Two 30 mm square aluminium uprights carry a robot's screen, and this part braces them to the base where they leave it; 200 a year, indoors. From the centre line at the level of the posts' tops (y to the rear), four M6-tapped posts stand at (±138, -115) and (±138, 5). The uprights' slotted front faces lie at y 52, x ±75, and take M5 slot nuts at any height. A 100 N hand at the screen's top edge pulls the uprights backward here with up to 584 N in all. A plastic cover rests on top and needs M4 threads at (±166, -78), (±166, -102) and (±85, -156). Fuses and boards below, from x -97 to 95 and y -120 to 10, must stay within reach, and cables pass up between them.

The pull runs level from the uprights to the posts, so a flat sheet carries it in its own plane. 2 mm galvanised steel is laser-cut and bent once. It must be ordered as S250GD, which yields at 250 MPa or more; plain DX51D has no guaranteed yield point.

The rear edge turns down as a 35 mm flange against the uprights' front faces. One M5 screw in each, 21 mm below the posts' tops, takes 292 N. Its pull spreads at 45° over some 38 mm of the bend, which sees about 292 × 19 / 25 = 220 MPa.

A window of 220 x 150 mm opens the middle over the boards and passes the cables. The strip behind it narrows to 11 mm beside the uprights: 292 × 25 / 40 = 183 MPa. The posts' screws stand outside the window, in 6.6 mm holes. The sheet is too thin for tapped M4, so the six cover threads are clinch nuts in 5.4 mm holes, pressed in from below to leave the top flat for the cover.

The part in CadQuery (millimetres):

```python
"""Waist plate."""

import cadquery as cq

SHELL = 3  # wall after forming
FRONT_Y = -183
SIDE_X = 218
CASTOR_H = 70
CLINCH = {3: (4.2, 6.3, 1.5), 4: (5.4, 7.9, 2), 6: (8.7, 11, 4)}  # hole, diameter and height of the body
LOWER_Z = CASTOR_H
LOWER_T = 4
POST_L = 176
UPPER_T = 3
WAIST_T = 2
FLOOR_Z = LOWER_Z + LOWER_T
UPPER_Z = FLOOR_Z + POST_L
DECK_Z = UPPER_Z + UPPER_T
WAIST_PLATE_Z = DECK_Z + POST_L
UPPER_POST_X = 138
UPPER_POST_Y = (-115, 5)
UPRIGHT = (75, 67)
PROFILE = 30
WAIST_SCREW_Z = 408
BLOCK_LONG = 32
ANGLE_FOOT = 26
ANGLE_PITCH = 12
ANGLE_T = 2
SIDE_ANGLE_Y = -90
CAMERA_FOOT_X = 85
PLATE_X = SIDE_X - SHELL - BLOCK_LONG
CLEAR = {3: 3.4, 4: 4.5, 5: 5.5, 6: 6.6, 8: 9}

UPPER_POSTS = [(s * UPPER_POST_X, y) for s in (-1, 1) for y in UPPER_POST_Y]
CAMERA_Y = FRONT_Y + SHELL + BLOCK_LONG + ANGLE_T
CAMERA_SCREWS = [(s * CAMERA_FOOT_X, CAMERA_Y - 10) for s in (-1, 1)]
HOOD_SCREWS = [
    (s * (PLATE_X + 9 - ANGLE_FOOT), SIDE_ANGLE_Y + t * ANGLE_PITCH) for s in (-1, 1) for t in (-1, 1)
] + CAMERA_SCREWS
UPRIGHT_FRONT, UPRIGHT_SIDE = UPRIGHT[1] - PROFILE / 2, UPRIGHT[0] + PROFILE / 2

front, flange = CAMERA_Y - 18, UPRIGHT_SIDE + 4
screw_z = WAIST_SCREW_Z - WAIST_PLATE_Z
bend_y = UPRIGHT_FRONT - 2 * WAIST_T  # the inner radius of the bend is one thickness

# bent sheet
plate = (
    cq.Workplane("YZ")
    .moveTo(UPRIGHT_FRONT, screw_z - 12)
    .lineTo(UPRIGHT_FRONT, -WAIST_T)
    .tangentArcPoint((bend_y, WAIST_T), relative=False)
    .lineTo(front, WAIST_T)
    .lineTo(front, 0)
    .lineTo(bend_y, 0)
    .tangentArcPoint((UPRIGHT_FRONT - WAIST_T, -WAIST_T), relative=False)
    .lineTo(UPRIGHT_FRONT - WAIST_T, screw_z - 12)
    .close()
    .extrude(PLATE_X, both=True)
)

# outline seen from above
half = [
    (flange, 60),
    (flange, 38),
    (PLATE_X - 20, 38),
    (PLATE_X - 2, 0),
    (PLATE_X - 2, -130),
    (PLATE_X - 45, front + 1),
]
outline = (
    cq.Workplane("XY", origin=(0, 0, -50))
    .polyline(half + [(-x, y) for x, y in half[::-1]])
    .close()
    .extrude(100)
)
outline = (
    outline.edges("|Z")
    .filter(lambda e: e.Center().y < -100)
    .fillet(20)
)
outline = (
    outline.edges("|Z")
    .filter(lambda e: abs(e.Center().x) > 150 and e.Center().y > -10)
    .fillet(10)
)
outline = (
    outline.edges("|Z")
    .filter(lambda e: abs(e.Center().x) < 100 and 0 < e.Center().y < 50)
    .fillet(3)
)
plate = plate.intersect(outline)

# way for the harnesses
window = (
    cq.Workplane("XY", origin=(0, -48, 0))
    .rect(220, 150)
    .extrude(WAIST_T)
    .edges("|Z")
    .fillet(20)
)
plate = plate.cut(window)

# screw holes
plate = (
    plate
    .cut(cq.Workplane("XY").pushPoints(UPPER_POSTS).circle(CLEAR[6] / 2).extrude(WAIST_T))
    .cut(cq.Workplane("XY").pushPoints(HOOD_SCREWS).circle(CLINCH[4][0] / 2).extrude(WAIST_T))
    .cut(
        cq.Workplane("XZ")
        .pushPoints([(-UPRIGHT[0], screw_z), (UPRIGHT[0], screw_z)])
        .circle(CLEAR[5] / 2)
        .extrude(-100)
    )
)

result = plate
```
